The lower member of a moulded border frames the drawer fronts of a white traditional cabinet, 660 mm wide over the outside; 6,000 are needed a year. Its ends meet 70 mm wide uprights at 45 degrees, each joined by one 6 × 30 mm dowel square to the mitre, halfway across the width and 7 mm in front of the flat back plane. Two feet stand under it, and from behind 4 mm screws enter 11 mm deep at 200 and 270 mm either side of the middle, 15 mm above the lower edge; the drawer fronts clear the upper edge by 2 mm, in rooms that go from dry to damp, and the face should step from a broad outer flat through a hollow to a rounded inner edge.

A long constant profile suits solid wood run through a moulder, so this is pine, mitre-sawn, bored and painted. Across 70 mm it moves about 70 × 0.2% × 3 = 0.4 mm each way, well inside the 2 mm gap.

The section is 22 mm thick. It has a 22 mm outer flat with a 2 mm rounded edge, a 1 mm step, a 5 mm land, a shallow cove, a 3 mm quirk and a bead of 6 mm radius. Nothing is undercut, so one pass of cutters from the front forms it.

The full thickness lies over the screw row: the 12 mm deep pilots leave 10 mm of wood in front. The dowel holes are 16 mm deep, half a dowel plus 1 mm for glue, with 4 mm of wood behind them.

CAD program (CadQuery, mm):

```python
"""Bottom moulding."""

import cadquery as cq

WIDTH = 660
FRAME_W, FRAME_T, FRAME_EDGE_R = 70, 22, 2
FLAT_W, STEP, LAND, COVE_AT, COVE_DEEP, QUIRK, BEAD_R = 22, 1, 5, 44, 7.5, 3, 6
DOWEL_D = 6
DOWEL_L = 30
CASE_SCREW_PILOT, CASE_SCREW_PILOT_DEPTH = 2.8, 12
MITRE_DOWEL_Z = 7
FOOT_BLOCK_X = 235
FOOT_BLOCK_SCREWS, FOOT_BLOCK_ROW = (-35, 35), 15
HANDS = (-1, 1)  # left, right


def moulding_section():
    """Across the moulding from its outer edge, and up from its back."""
    bead_z, land_z = FRAME_T - BEAD_R, FRAME_T - STEP
    bead_start, cove_start = (FRAME_W - 2 * BEAD_R, bead_z), (FLAT_W + LAND, land_z)
    cove_end = (FRAME_W - 2 * BEAD_R - QUIRK, bead_z)
    return (
        cq.Workplane("YZ")
        .moveTo(0, 0)
        .lineTo(0, FRAME_T)
        .lineTo(FLAT_W, FRAME_T)
        .lineTo(FLAT_W, land_z)
        .lineTo(*cove_start)
        .threePointArc((COVE_AT, FRAME_T - COVE_DEEP), cove_end)
        .lineTo(*bead_start)
        .threePointArc((FRAME_W - BEAD_R, FRAME_T), (FRAME_W, bead_z))
        .lineTo(FRAME_W, 0)
        .close()
    )


def mitred_moulding(length):
    """It lies on its back, with the outer edge on the x axis and a dowel hole square to each mitre."""
    plan = (
        cq.Workplane("XY")
        .polyline([
            (-length / 2, 0),
            (length / 2, 0),
            (length / 2 - FRAME_W, FRAME_W),
            (-length / 2 + FRAME_W, FRAME_W),
        ])
        .close()
        .extrude(FRAME_T)
    )
    moulding = (
        moulding_section()
        .extrude(length / 2, both=True)
        .edges("|X and <Y and >Z")
        .fillet(FRAME_EDGE_R)
        .intersect(plan)
    )
    for h in HANDS:
        mitre = cq.Plane(
            origin=(h * (length - FRAME_W) / 2, FRAME_W / 2, MITRE_DOWEL_Z),
            xDir=(0, 0, 1),
            normal=(h, 1, 0),
        )
        moulding = moulding.cut(cq.Workplane(mitre).circle(DOWEL_D / 2).extrude(-(DOWEL_L / 2 + 1)))
    return moulding


pilots = (
    cq.Workplane("XY")
    .pushPoints([(h * FOOT_BLOCK_X + x, FOOT_BLOCK_ROW) for h in HANDS for x in FOOT_BLOCK_SCREWS])
    .circle(CASE_SCREW_PILOT / 2)
    .extrude(CASE_SCREW_PILOT_DEPTH)
)

result = mitred_moulding(WIDTH).cut(pilots)
```
